This is the roof of a 96 g folding quadcopter. Datum: the ground, 0.7 aft of midway between the rotors; x right as seen from the front, y aft, z up, mm.

- Tray rim at z 29: half-width 25 at y −44, 17 to 18 from y −38 to 16, 20 at the tail, y 49.5.
- Arms 7.8 wide pivot at x ±20, y −44, from 20° forward to 80° aft. Knuckles: 10 across, bore 4.3, z 29.5 to 36.5; at both ends of travel a notch, z 31.2 to 32.4, faces inboard, 4.2 from the axis; above the notches, from z 32.4 up, the knuckle's inboard side is cut back to 4 from the axis, and below them, up to z 31.2, to 3.2. The tray's half-posts end at z 32.75. Hold against 14 mN m.
- Screws 1.7 x 8 come up at the pivots (heads at z 28.5) and at x ±16.2, y 44.8 (heads at z 13.5, floor top at z 17.5).
- A 7 mm button at y 4 and a 10 x 3 lamp at y 41 show through.
- A battery barb, 15 wide, z 30 to 31.2, hooks inside the tail.
- The nose stays open for a grille with a lamp lens at each side, top at z 38.2.
- The flight board, top at z 30, is held down at x ±14.4, y 25.5. Over its barometer, at x −9, y 22, a foam 6.5 across hangs from the roof, z 30 to 34.
- Folded blades pass over at z 46.

500,000 a year.

ABS, injection moulded, with the core forming everything inside. The skin is about 1 mm thick, its sides drafted 3°, and the crown peaks near z 45.2, under the folded blades.

Each pivot gets a 4.2 mm half-post down to z 32.75. The screw's tip reaches z 36.5, so 3.75 mm of it grips. Four ribs tie each post to the roof and the arm's stops. The tail posts reach down to z 17.5 and give 4 mm of grip.

To hold an arm, a tongue hangs from the roof beside each knuckle: about 10 mm long, 1.2 mm thick at its tip, with a 2.5 mm nose and 45° flanks, so that a firm push by hand lifts it out of the notch. I estimate 45 mN m to let go, three times what is asked; a test must confirm it.

The tail wall is notched up to z 30.2, which leaves the barb 1 mm of hold. The button's hole is 7.4 mm.

CAD program (build123d, mm):

```python
"""Upper shell."""

import functools
import math
from collections import namedtuple
from build123d import *

WALL = 1.0  # ABS mouldings
BOARD = 0.8  # circuit boards
Screw = namedtuple("Screw", "d pilot clear sink boss")
LARGE = Screw(1.7, 1.35, 1.9, 3.6, 3.6)  # pan-head tapping screw
LARGE_LENGTH = 8
PIN_DRAFT = 0.6
LEAD_IN = 0.3  # chamfer of pins and bores
SEAM_Z = 29  # upper shell on tray
FLOOR_Z = 16.5  # underside of the tray
TAIL_Y = 49.5
SHELL_DRAFT = 3
NOSE_TIP = (0, -73.2, 80)
HEAD = [(22.6, -69.6, 0.6), (24.4, -52, 20), (25.2, -38.4, 4.6)]
WAIST = [(18, -26, 20), (16.8, 16, 20), (20, 31, 10), (20, TAIL_Y, 3)]
SHOULDER_ROOT = (17, -38.4, 1)
ROOF = [(-76, 25, 35.4, 13, 42.2, 43.4, 0.4), (-60, 26, 36.8, 13.5, 43.8, 45.1, 0.5), (-44, 27, 37.2, 13, 43.6, 45.2, 0.6),
        (-28, 24, 35, 11.5, 42.4, 44, 0.9), (-12, 21, 32, 10.5, 40.8, 42.3, 1.1), (4, 20.5, 31, 10, 39.6, 41, 1.2),
        (20, 21.5, 30.5, 10.5, 38.4, 39.7, 1.2), (36, 23, 30, 11, 37, 38.2, 1.1), (52, 23, 29.5, 11, 33.5, 34.5, 0.6)]
TAIL_SCREW = (16.2, 44.8)
TAIL_RIBS = [(8.4, 1.2, -1.2, 0, SEAM_Z), (1.2, 12, 0, -2, SEAM_Z), (1.2, 6.4, 0, 0, 21)]  # brace its post: width, length, offset, foot
LIP_Y, LIP_L = -24, 8  # locating lips of the upper shell
HINGE_RIBS, HINGE_RIB_T = [(-72, 6.4, -1.5), (-72, 5.6, 1.5), (15, 5, 0), (128, 13, 0)], 1.1  # from each front post: direction, reach and offset
STOP_PAD = [(19, -52, 2), (23.4, -58, 0), (24.2, -49.2, 0), (22, -48.5, 0), (19, -49.2, 0)]  # boxes in the wall that stops the open arm
STOP_CORE = [(20, -51.7, 0.6), (23.2, -56, 0.3), (23.8, -50.4, 0.3), (20, -50.4, 0.4)]  # hollows it up to the roof
GRILLE_BACK = -66.5
GRILLE_PLAY = 0.1
LENS_Z1 = 38.2
BROW_X = 16.8
TAIL_LAMP_Y, TAIL_LAMP_W, TAIL_LAMP_L, TAIL_LAMP_SEAT = 41, 10, 3, 35
BUTTON_Y = 4
BUTTON_D = 7
BUTTON_Z = 37.5
Arm = namedtuple("Arm", "hinge base length sweep fold motor rib side belly block cam detent screw")
FRONT = Arm(hinge=(20, -44), base=28, length=63.8, sweep=-20, fold=100, motor=114, rib=-108,
            side=((0, 1.5, 8.5), (5.8, 1.5, 8.5), (7.5, 1.5, 10), (59, 1.5, 10)), belly=((7, 0), (13, -1.4), (56, 0)),
            block=((-1.7, -5, 0), (-1.7, -15, 1.2), (13, -15, 0.6), (13, -9, 0), (12.3, 3, 0.6), (4, 7.5, 0)), cam=(3.2, 4.4), detent=190, screw=(8.4, -7.4))
ARM_SPLIT = 1.5  # underside of the arm, above its base
ARM_W = 7.8
ARM_DRAFT = 2
KNUCKLE_D = 10
POST_D = 4.2
STUB_H = 3.3
KNUCKLE_PLAY = 0.05
END_PLAY = 0.15  # half the gap over an arm's neck
DETENT_R = 4.1
DETENT_W = 2.5
FINGER_T = 1.2
FINGER_TAPER = 3
FINGER_BEVEL = 0.4
BOARD_Z = 29.2
BOARD_REST = (14.9, 25.5)
BAROMETER_AT, FOAM_D, FOAM_T = (-9, 22), 6.5, 4  # open-cell foam hangs from the roof; the sensor's port presses 1 into its bare underside
FOAM_PLAY, COLLAR_Z = 0.3, 32.6  # the collar that locates it
PACK_AT = (0, 0.3, FLOOR_Z + WALL + 0.1)
PACK_H = 11
LATCH_W = 15
LATCH_RISE = 1.4
CUT = Mode.SUBTRACT


def tan(degrees):
    return math.tan(math.radians(degrees))


def polar(radius, degrees):
    return radius * math.cos(math.radians(degrees)), radius * math.sin(math.radians(degrees))


def both(x, *rest):
    """A place and its twin on the left."""
    return [(x, *rest), (-x, *rest)]


def whole(half):
    """A symmetric outline from its right half."""
    return [*half, *[(-x, y, r) for x, y, r in reversed(half) if x]]


def oblong(width, length, x=0, y=0, r=0):
    return [(x + i * width / 2, y + j * length / 2, r) for i, j in ((1, -1), (1, 1), (-1, 1), (-1, -1))]


def outline(corners, z=0, inset=0):
    """A face through anticlockwise corners (x, y, radius), drawn in by inset."""
    points, turns = [Vector(x, y, z) for x, y, _ in corners], []
    for before, here, after, corner in zip(points[-1:] + points, points, points[1:] + points[:1], corners):
        a, b = (here - before).normalized(), (after - here).normalized()
        inward = Vector(-a.Y - b.Y, a.X + b.X, 0) / (1 + a.dot(b))
        tip, turn = here + inward * inset, math.atan2(a.cross(b).Z, a.dot(b))
        radius = max(corner[2] - math.copysign(1, turn) * inset, 0.2) if corner[2] else 0
        run = radius * math.tan(abs(turn) / 2)
        turns.append((tip - a * run, tip + (b - a).normalized() * radius * (1 / math.cos(turn / 2) - 1), tip + b * run, radius))
    edges = []
    for (start, middle, end, radius), following in zip(turns, turns[1:] + turns[:1]):
        edges += [Edge.make_three_point_arc(start, middle, end)] if radius else []
        edges.append(Edge.make_line(end, following[0]))
    return Face(Wire(edges))


def tapered(corners, *levels):
    """A drafted extrusion of an outline through levels (z, inset)."""
    return Solid.make_loft([outline(corners, z, inset).outer_wire() for z, inset in levels], ruled=True)


def prism(corners, z0, z1, inset=0):
    return Solid.extrude(outline(corners, z0, inset), (0, 0, z1 - z0))


def peg(x, y, z0, z1, d0, d1=None):
    """An upright round, d0 across at z0 and d1 at z1."""
    foot = Plane((x, y, z0))
    return Solid.make_cone(d0 / 2, d1 / 2, z1 - z0, foot) if d1 and d1 != d0 else Solid.make_cylinder(d0 / 2, z1 - z0, foot)


def rounds(places, *stations):
    """Upright rounds through stations (z, diameter)."""
    stations = sorted(stations)
    return [peg(x, y, z0, z1, d0, d1) for x, y in places for (z0, d0), (z1, d1) in zip(stations, stations[1:])]


def bosses(places, z0, z1, d0, d1=None):
    add([peg(x, y, z0, z1, d0, d1) for x, y in places])


def holes(places, z0, z1, d0, d1=None):
    add([peg(x, y, z0, z1, d0, d1) for x, y in places], mode=CUT)


def pilots(places, mouth, floor, screw):
    """Drafted holes that a tapping screw forms its thread in."""
    (z0, d0), (z1, d1) = sorted([(mouth, screw.pilot + 0.05), (floor, screw.pilot + 0.05 - 2 * abs(floor - mouth) * tan(PIN_DRAFT))])
    holes(places, z0, z1, d0, d1)


def twins(shape):
    return [shape, shape.mirror(Plane.YZ)]


def knuckle_span(arm):
    """Heights of a knuckle's lower and upper face above the ground."""
    return arm.base + arm.side[0][1], arm.base + max(arm.side[0][2], arm.cam[1])


def half_width(z):
    return ARM_W / 2 - (z - ARM_SPLIT) * tan(ARM_DRAFT)


def swing_room(arm, z0, z1, half0, half1, reach=12):
    """The fan that an arm's neck sweeps; its two straight sides are the arm's stops."""
    first, last = sorted((arm.sweep, arm.sweep + arm.fold))
    middle, hinge = (first + last) / 2, Vector(*arm.hinge)
    points = [Vector(*polar(-half0 / math.sin(math.radians(middle - first)), middle)), Vector(*polar(reach, first)) + Vector(*polar(half0, first - 90)),
              Vector(*polar(1.5 * reach, middle)), Vector(*polar(reach, last)) + Vector(*polar(half0, last + 90))]
    fan = tapered([((hinge + p).X, (hinge + p).Y, 0) for p in points], (z0, 0), (z1, half0 - half1))
    return fan + peg(*arm.hinge, z0, z1, *(KNUCKLE_D + 0.8 + 2 * half - ARM_W for half in (half0, half1)))


def pin_half(places, root, tip, d):
    """A drafted pin with a chamfered tip. Two of them meet inside each knuckle."""
    end = d - 2 * abs(tip - root) * tan(PIN_DRAFT)
    return rounds(places, (root, d), (tip + math.copysign(LEAD_IN, root - tip), end), (tip, end - 2 * LEAD_IN))


def finger_section(z, nose, back):
    half, flank = DETENT_W / 2, back - nose - 0.35
    return outline([(nose, -half, 0.3), (nose + flank, -half - flank, 0), (back, -half - flank, 0), (back, half + flank, 0), (nose + flank, half + flank, 0), (nose, half, 0.3), (nose + 0.2, 0, 2)], z).outer_wire()


def detent_finger(arm, tip, root):
    """The springy tongue whose tip drops into the knuckle's notches; it thickens toward its root."""
    length, back = abs(root - tip), DETENT_R + FINGER_T
    sections = [finger_section(tip + math.copysign(FINGER_BEVEL, tip - root), DETENT_R + FINGER_BEVEL, back), finger_section(tip, DETENT_R, back),
                finger_section(root, DETENT_R - length * tan(PIN_DRAFT), back + length * tan(FINGER_TAPER))]
    return Solid.make_loft(sections, ruled=True).moved(Location((*arm.hinge, 0), (0, 0, arm.detent)))


FRONT_FINGER = (FRONT.base + FRONT.cam[0], 41.2)  # heights of tip and root
FRONT_STUB_TOP = knuckle_span(FRONT)[0] - KNUCKLE_PLAY + STUB_H
FRONT_SCREW_Z = SEAM_Z - 0.5
BELLY_SCREW_Z = FLOOR_Z - 3


@functools.cache
def roof(inset=0.0):
    """All that lies under the roof: a crown between two creases, and a rounded flank on each side."""
    sections = []
    for y, eave_x, eave_z, crease_x, crease_z, crown, bulge in ROOF:
        eave, crease = Vector(eave_x - 0.6 * inset, y, eave_z - 0.85 * inset), Vector(crease_x - 0.25 * inset, y, crease_z - 1.04 * inset)
        flank = (eave + crease) / 2 + Vector(crease.Z - eave.Z, 0, eave.X - crease.X).normalized() * bulge
        foot = Vector(eave.X, y, FLOOR_Z - 1)
        left = lambda p: Vector(-p.X, p.Y, p.Z)
        sections.append(Wire([Edge.make_line(foot, eave), Edge.make_three_point_arc(eave, flank, crease),
                              Edge.make_three_point_arc(crease, (0, y, crown - 1.04 * inset), left(crease)),
                              Edge.make_three_point_arc(left(crease), left(flank), left(eave)),
                              Edge.make_line(left(eave), left(foot)), Edge.make_line(left(foot), foot)]))
    return Solid.make_loft(sections)


@functools.cache
def shell_sides(inset=0.0, open_nose=False):
    """The upper shell's outline, drafted upward from the seam."""
    (x0, y0, _), (x1, y1, _) = HEAD[:2]
    reach = ROOF[0][0] + 0.5 - inset
    front = [(x0 + (x1 - x0) * (reach - y0) / (y1 - y0), reach, 0)] if open_nose else [NOSE_TIP, HEAD[0]]
    return tapered(whole([*front, *HEAD[1:], SHOULDER_ROOT, *WAIST]), (SEAM_Z, inset), (SEAM_Z + 18, inset + 18 * tan(SHELL_DRAFT)))


def front_swing_room():
    top = knuckle_span(FRONT)[1] + 2 * END_PLAY
    return twins(swing_room(FRONT, SEAM_Z - 1, top, half_width(SEAM_Z - 1 - FRONT.base), half_width(top - FRONT.base)))


def roof_windows():
    return [peg(0, BUTTON_Y, BUTTON_Z, BUTTON_Z + 5, BUTTON_D + 0.4), prism(oblong(TAIL_LAMP_W, TAIL_LAMP_L, 0, TAIL_LAMP_Y, 1), TAIL_LAMP_SEAT - 1, TAIL_LAMP_SEAT + 4)]


def latch_notch():
    return tapered(oblong(LATCH_W + 1, 3, 0, TAIL_Y - 0.5), (SEAM_Z, 0), (PACK_AT[2] + PACK_H + LATCH_RISE + 0.2, 0.05))


def foam_collar(top):
    """Locates the barometer's foam, which sticks to a cross of ribs in it."""
    (x, y), seat = BAROMETER_AT, BOARD_Z + BOARD + FOAM_T
    bore = FOAM_D + FOAM_PLAY
    collar = peg(x, y, COLLAR_Z, top, bore + 2 * WALL, bore + 2 * WALL + 0.3) - peg(x, y, COLLAR_Z, top, bore, bore - 0.3)
    return [collar, *[tapered(oblong(*size, x, y), (seat, 0), (top, -0.14)) for size in ((bore + 0.6, WALL), (WALL, bore + 0.6))]]


pad_z, above = knuckle_span(FRONT)[1] + KNUCKLE_PLAY, 46
with BuildPart() as inside:
    bosses(both(*FRONT.hinge), pad_z, above, POST_D, POST_D + 0.2)
    for turn, reach, aside in HINGE_RIBS:  # bear on the knuckle, and tie its post to both stops and the roof
        rib = tapered(oblong(reach, HINGE_RIB_T, reach / 2, aside, 0.3), (pad_z, 0), (above, -0.1))
        add(twins(Location((*FRONT.hinge, 0), (0, 0, turn)) * rib & shell_sides(WALL / 2)))
    add(pin_half(both(*FRONT.hinge), pad_z, FRONT_STUB_TOP, POST_D))
    add(foam_collar(above))
    bosses(both(*TAIL_SCREW), FLOOR_Z + WALL, above, LARGE.boss, LARGE.boss + 0.5)
    for width, length, x, y, foot in TAIL_RIBS:
        add(twins(tapered(oblong(width, length, TAIL_SCREW[0] + x, TAIL_SCREW[1] + y), (foot, 0), (above, -0.25))))
    bosses(both(BOARD_REST[0] - 0.5, BOARD_REST[1]), BOARD_Z + BOARD + 0.05, above, 1.6, 2.2)  # hold the flight board's tail down
    add(twins(detent_finger(FRONT, FRONT_FINGER[0], above)))
    add(prism(oblong(TAIL_LAMP_W + 2.4, TAIL_LAMP_L + 2.4, 0, TAIL_LAMP_Y, 2), TAIL_LAMP_SEAT, above))
    add(twins(tapered(oblong(1, 3, 5, GRILLE_BACK + 1.65), (40.5, 0), (above, -0.1))))  # back the grille's top
    add(twins(tapered(oblong(1, LIP_L, WAIST[0][0] - 1.8, LIP_Y + LIP_L / 2), (SEAM_Z - 1.2, 0), (above, -0.15))))
    add(twins(tapered(oblong(1.2, LIP_L, WAIST[0][0] - 1.3, LIP_Y + LIP_L / 2), (SEAM_Z, 0.05), (above, -0.1))))
    brow = prism(oblong(4.4, 8, BROW_X + 2.2 + GRILLE_PLAY, GRILLE_BACK - 4.1), LENS_Z1, above) & shell_sides(0.15)  # over each lens
    add(twins(brow))
    add(roof(WALL / 2), mode=Mode.INTERSECT)
with BuildPart() as shell:
    add(roof() & shell_sides())
    add(roof(WALL) & shell_sides(WALL, True), mode=CUT)
    add(twins(tapered(STOP_PAD, (SEAM_Z, 0), (above, -0.2)) & roof(WALL / 2) & shell_sides(WALL / 2)))
    add(twins(tapered(STOP_CORE, (SEAM_Z, 0), (above, 0.2)) & roof(WALL + 0.05) & shell_sides(WALL + 0.05)), mode=CUT)
    add([*front_swing_room(), latch_notch()], mode=CUT)
    add(inside.part)
    add(roof_windows(), mode=CUT)
    pilots(both(*FRONT.hinge), FRONT_STUB_TOP, FRONT_SCREW_Z + LARGE_LENGTH + 2.8, LARGE)
    pilots(both(*TAIL_SCREW), FLOOR_Z + WALL, BELLY_SCREW_Z + LARGE_LENGTH + 1.5, LARGE)

result = shell.part
```
